A belt drive runs on the outside of a welding robot's fork leg, close to the arc. This part covers it. Datum: the wrist's pivot on the leg's flat face; x forward, z up, in mm.
- The leg is rounded at 54 round the pivot and runs back to x −353, where its end is rounded at 58 round (−295, 26).
- Two pulleys, 53 across their flanges, at (0, 0) and (−271, 46), joined by a belt. With their end screws they stand 25 off the face.
- M4 threads, 11 deep, or right through where the leg is only 8 thick (the two at x −80), at (−346, 26), (−230, −27), (−230, 77), (−80, −35), (−80, 56) and (46, 0).
- It may stand out 35 at most, as the arm reaches between workpieces.
- Hot spatter, fume and knocks outside; the joint is sealed with liquid sealant.
- Fitters take it off to reach the belt.
- 200 a year.

Spatter burns into plastic and knocks dent thin sheet, so the cover is a shell of A356. It is sand cast over one core, which suits 200 a year.

The inside is 26 mm deep, 1 mm more than the pulleys need. With a 4 mm wall the cover stands 30 mm off the leg. Its outline follows the leg's, so nothing sticks out to catch. The outer edge is rounded at 13 mm, and the sides have 1° of draft.

Six bosses, 12 to 13 mm across, run from roof to rim beside the belt, the nearest about 6 mm from it. They carry the clamping straight to the leg and do not bend the shell. The M4 × 20 screws sit 13 mm above the face, at the bottom of 8 mm counterbores. Their heads lie deep, away from knocks, and 7 mm of thread enters the leg.

The rim and the feet of the bosses are faced in one plane, to give the sealant a flat seat. This plane is set 26 mm from the inside of the roof, not from its outside: a sand-cast roof can lie 1 mm out of place, and the pulleys' end screws, which have just 1 mm of room, could then rub on it. The mill's probe touches the roof over both end screws, and the plane is set from the spot nearer the rim. The rim is cast 2 mm too long, so there is still 1 mm to face off when the roof lies 1 mm out.

CAD program (CadQuery, mm):

```python
"""Right fork cover. The wrist's pivot is at (640, 0) on the leg's face, Z = 0; X is forward, Y is up (the brief's z), and Z points out from the leg."""

import math
import cadquery as cq

DRAFT = 1.0
STOCK = 3
CLEARANCE = 4.5
COUNTERBORE = 8

FOREARM = 640
FORK_SIDE = [(520, -340, -300), (FOREARM, 0, 54), (595, 260, -200), (455, 26, 58), (345, 26, 58)]
COVER_HEIGHT, COVER_WALL, COVER_BOSS = 30, 4, 13
COVER_POINTS = [(294, 26), (410, -27), (410, 77), (560, -35), (560, 56), (FOREARM + 46, 0)]
GRIP = 13


def tangents(corners, grow=0.0):
    """The straight line from each corner of an outline to the next."""
    lines = []
    for (au, av, ar), (bu, bv, br) in zip(corners, [*corners[1:], corners[0]]):
        out = math.atan2(bv - av, bu - au) - math.acos((ar - br) / math.hypot(bu - au, bv - av))
        lines.append([(u + (r + grow) * math.cos(out), v + (r + grow) * math.sin(out)) for u, v, r in ((au, av, ar), (bu, bv, br))])
    return lines


def outline(corners, z, grow=0.0):
    sides = tangents(corners, grow)
    sketch = cq.Workplane("XY", origin=(0, 0, z)).moveTo(*sides[0][0]).lineTo(*sides[0][1])
    for start, end in sides[1:]:
        sketch = sketch.tangentArcPoint(start, relative=False).lineTo(*end)
    return sketch.tangentArcPoint(sides[0][0], relative=False).close().val()


def drafted(corners, z0, z1, radius, grow=0.0):
    """A block from z0 to z1 that narrows toward z1; radius: round the top edge."""
    narrowing = (z1 - z0) * math.tan(math.radians(DRAFT))
    block = cq.Solid.makeLoft([outline(corners, z0, grow), outline(corners, z1, grow - narrowing)], True)
    return cq.Workplane(obj=block).faces(">Z").edges().fillet(radius)


outside = drafted(FORK_SIDE, -2, COVER_HEIGHT, 13)

# The screw bosses widen toward the roof
boss_height = COVER_HEIGHT + 3
boss = cq.Solid.makeCone(
    COVER_BOSS / 2 - boss_height * math.tan(math.radians(DRAFT)),
    COVER_BOSS / 2,
    boss_height,
    cq.Vector(0, 0, -3),
)
bosses = cq.Workplane("XY").pushPoints(COVER_POINTS).eachpoint(lambda place: boss.moved(place), combine=True)
room = drafted(FORK_SIDE, -2, COVER_HEIGHT - COVER_WALL, 13 - COVER_WALL, grow=-COVER_WALL).cut(bosses)

# The rim is faced first
facing = (
    cq.Workplane("XY")
    .box(FOREARM + 60 - 280, 2 * 90, 2 * STOCK, centered=(False, True, False))
    .translate((280, 0, -2 * STOCK))
)

result = (
    outside.cut(room)
    .cut(facing)
    .faces(">Z")
    .workplane(origin=(0, 0, COVER_HEIGHT))
    .pushPoints(COVER_POINTS)
    .cboreHole(CLEARANCE, COUNTERBORE, COVER_HEIGHT - GRIP)
)
```
